A robot's turning frame must trip a safety limit switch just beyond half a turn, from either direction. Design the dog that does it. It travels with the frame at up to 139°/s.

Radii are from the turning axis, heights down from the underside of the frame's skirt. The skirt has two M6 holes, 14 deep, at radius 281.5, each 18 to one side of the dog's middle. The switch's lever is an upright 4 mm rod at radius 340. It pivots 53 down, its tip is 5 down, and it tilts along the direction of travel. It trips at 20°, stays tripped until it is reset by hand, and can tilt to 75°. The frame may run on to 225° before it stops. With the dog's middle right over the lever, at 180°, it must not trip; by 182° it must.

Keep clear of the switch's body, 39 down; of covers out to radius 268, from 16 down; and of a wall at radius 360. 300 a year.

The width of the blade decides when the switch trips. Its lower edge lies 26 mm down, 27 mm above the pivot. With a blade 6 mm wide the lever tilts by about 11° at half a turn, and reaches 20° some 5 mm later, which is 0.8° of travel. A blade 16 mm wide would already trip it at 180°. If the frame runs on, the lever slips under the blade at about 58°, short of its 75°, some 6° beyond half a turn. It then springs back, but the switch's latch keeps it tripped.

The blade runs out to radius 350, 10 mm past the lever's middle and 10 mm short of the wall. It grows with a 10 mm root radius from a foot 56 mm wide, which takes two 6.6 mm through holes. The foot starts at radius 271, outside the covers. The full 26 mm height leaves 13 mm above the switch's body.

It is one profile of constant height, milled from an S235 block, tumbled and zinc plated. The lever pushes lightly, so mild steel serves.

The model, in OpenSCAD:

```openscad
// J1 dog. J1 is the frame's turn, 180 degrees each way about the z axis; the dog points to -x.
// z = 0 is its lower face, and its top, at z = 26, lies against the skirt.

$fn = 96;
eps = 0.01;

CLEARANCE_6 = 6.6;
SLEW_OD = 550;
SKIRT_R = 288;
J1_DOG = [[-350, -3, 2], [-302, -3, 10], [-298, -28, 3], [-271, -28, 3]];  // it tilts the switch's lever by 11 degrees at each end of J1; that trips at 20
J1_DOG_HEIGHT = 26;

// Half an outline, closed by its mirror image in the x axis.
function both_sides(points) = concat(
    points,
    [for (k = [len(points) - 1 : -1 : 0]) [points[k][0], -points[k][1], points[k][2]]]
);

function xy(p) = [p[0], p[1]];
function unit(v) = v / norm(v);

// The arc of radius p[2] at the corner p, between the directions of travel before and after it.
function corner(p, before, after) =
    let (
        turn = acos(before * after),
        side = sign(cross(before, after)),
        r = p[2],
        centre = xy(p) - before * r * tan(turn / 2) + side * r * [-before[1], before[0]],
        start = atan2(before[1], before[0]) - side * 90,
        steps = ceil($fn * turn / 360)
    )
    [for (i = [0 : steps])
        let (a = start + side * turn * i / steps)
        centre + r * [cos(a), sin(a)]];

// Lines through the points [x, y, r], with an arc of radius r at each corner.
function rounded(points) =
    let (n = len(points))
    [for (k = [0 : n - 1])
        let (
            spot = xy(points[k]),
            before = unit(spot - xy(points[(k + n - 1) % n])),
            after = unit(xy(points[(k + 1) % n]) - spot)
        )
        each corner(points[k], before, after)];

J1_DOG_RING = [for (y = [-18, 18]) [-sqrt(pow((SKIRT_R + SLEW_OD / 2) / 2, 2) - pow(18, 2)), y]];

difference() {
    linear_extrude(J1_DOG_HEIGHT)
        polygon(rounded(both_sides(J1_DOG)));

    // screw holes
    for (p = J1_DOG_RING)
        translate([p[0], p[1], -eps])
            cylinder(d = CLEARANCE_6, h = J1_DOG_HEIGHT + 2 * eps);
}
```
